The battery of a small quadcopter, up to 250 g, is strapped on this plate with a 20 mm strap that runs round the plate itself, and a drop can press 25 N on it. Eight posts carry the plate on M3 screws at (±12.5, -67), (±12.5, -28), (±12.5, 30) and (±12.5, 68), measured from the frame's centre with y aft. Tabs of two camera plates, 2 mm thick and 5.45 mm long, come up at x ±12.05, y -59.85 and -35.15, and stand 2 mm above the posts' ends. Electronics with bare joints lie underneath, so the plate shouldn't conduct. It must be light and cheap, for 3,000 frames a year.

The 58 mm gap between the middle posts is the longest span, and the battery sits over it. Phenolic laminate 2 mm thick brings the camera tabs flush with its upper face. With 25 N at midspan the moment is 25 x 58/4 = 363 N mm. About 25 mm of width remains between the windows there, so the stress is 22 MPa, well under the sheet's 120 or so. It sags about 0.9 mm.

The strap runs round a waist about 40 mm wide. Behind it the plate widens to 46 mm, so the strap can't creep aft. Eight windows lighten the plate, with corners of at least 1.1 mm radius for the router's cutter.

Slots of 5.5 x 2.1 mm hold the tabs, with round reliefs in place of square corners, and the post holes are 3.2 mm. Everything is cut in one set-up.

The part in CadQuery (millimetres):

```python
"""Top plate."""

import math
import cadquery as cq

TOP_T = 2
M3_HOLE = 3.2
STANDOFF_X = 12.5
FRONT_ROWS = (-67, -28)
REAR_ROWS = (30, 68)
TOP_OUTLINE = [(0, -56.3, 9), (7.6, -59.3, 5), (9, -71, 3), (16, -71, 3.4), (16, -31, 60), (20.6, -14, 8),
               (19.8, 2, 60), (23.2, 17.3, 3), (16, 31.5, 25), (15.7, 71.7, 2.5), (8.4, 72.7, 2), (3.6, 66, 3)]
TOP_NOSE_WINDOW = [(0, -49.4, 20), (7.2, -50.4, 2), (8.1, -45.2, 2.5), (0, -33, 1.8)]
TOP_WINDOW_R = 1.1
DECK_WINDOW = [(0, 19.5, 0.6), (5.9, 26.3, 1.5), (0, 42.5, 1)]
DECK_SIDE_WINDOWS = [[(4.4, -6.3, 0.6), (4.2, -24.5, 0.6), (12.7, -18, 0.6)],
                     [(12.5, -5.4, 0.6), (12.7, 7.5, 20), (15.3, 17.8, 1.5), (12.4, 22.8, 0.6), (4.7, 14.3, 2), (4.7, 1.2, 2)],
                     [(10.1, 36.8, 0.6), (10.1, 61, 3), (9.1, 65, 0.6), (4.3, 57.5, 3), (4.4, 48, 3)]]
CAMERA_W = 22
SLOT_L, SLOT_W, RELIEF_D = 5.5, 2.1, 1.1
DOG_BONE = 0.35  # a relief's centre lies this far from both faces of a square corner
SIDE_X = (CAMERA_W + SLOT_W) / 2
BAY_Y = sum(FRONT_ROWS) / 2
TAB_PITCH = 24.7


def both_sides(x, ys):
    return [(side * x, y) for y in ys for side in (1, -1)]


FRONT_STANDOFFS = both_sides(STANDOFF_X, FRONT_ROWS)
REAR_STANDOFFS = both_sides(STANDOFF_X, REAR_ROWS)
TAB_SLOTS = both_sides(SIDE_X, (BAY_Y - TAB_PITCH / 2, BAY_Y + TAB_PITCH / 2))


def profile(corners, least_r=0):
    """A closed outline of straight lines, rounded at each corner."""
    points = [corner[:2] for corner in corners]
    sketch = cq.Sketch().polygon(points + points[:1])
    for x, y, radius in corners:
        corner = cq.selectors.NearestToPointSelector((x, y, 0))
        sketch = sketch.vertices(corner).fillet(max(radius, least_r)).reset()
    return sketch


def mirrored(corners):
    return [(-x, y, r) for x, y, r in reversed(corners) if x]


def symmetric(half, least_r=0):
    return profile(half + mirrored(half), least_r)


def windows(middle, sides, least_r=0):
    """Windows on the centre line, and pairs beside it."""
    sketches = [symmetric(half, least_r) for half in middle]
    for corners in sides:
        sketches += [profile(corners, least_r), profile(mirrored(corners), least_r)]
    return sketches


def tab_slots():
    """Slots for the side plates' tabs, relieved at both ends of their inner flank and in their outer corners."""
    reliefs = []
    for x, y in TAB_SLOTS:
        inward = -math.copysign(1, x)
        for end in (-1, 1):
            reliefs += [(x + inward * SLOT_W / 2, y + end * (SLOT_L - RELIEF_D) / 2),
                        (x + inward * (DOG_BONE - SLOT_W / 2), y + end * (SLOT_L / 2 - DOG_BONE))]
    return (
        cq.Sketch()
        .push(TAB_SLOTS).rect(SLOT_W, SLOT_L).reset()
        .push(reliefs).circle(RELIEF_D / 2).reset()
    )


def top_windows():
    return windows([TOP_NOSE_WINDOW, DECK_WINDOW], DECK_SIDE_WINDOWS, TOP_WINDOW_R)


result = (
    cq.Workplane("XY")
    .placeSketch(symmetric(TOP_OUTLINE)).extrude(TOP_T)
    .cut(cq.Workplane("XY").placeSketch(*top_windows()).extrude(TOP_T))
    .cut(cq.Workplane("XY").placeSketch(tab_slots()).extrude(TOP_T))
    .pushPoints(FRONT_STANDOFFS + REAR_STANDOFFS).circle(M3_HOLE / 2).cutThruAll()
)
```
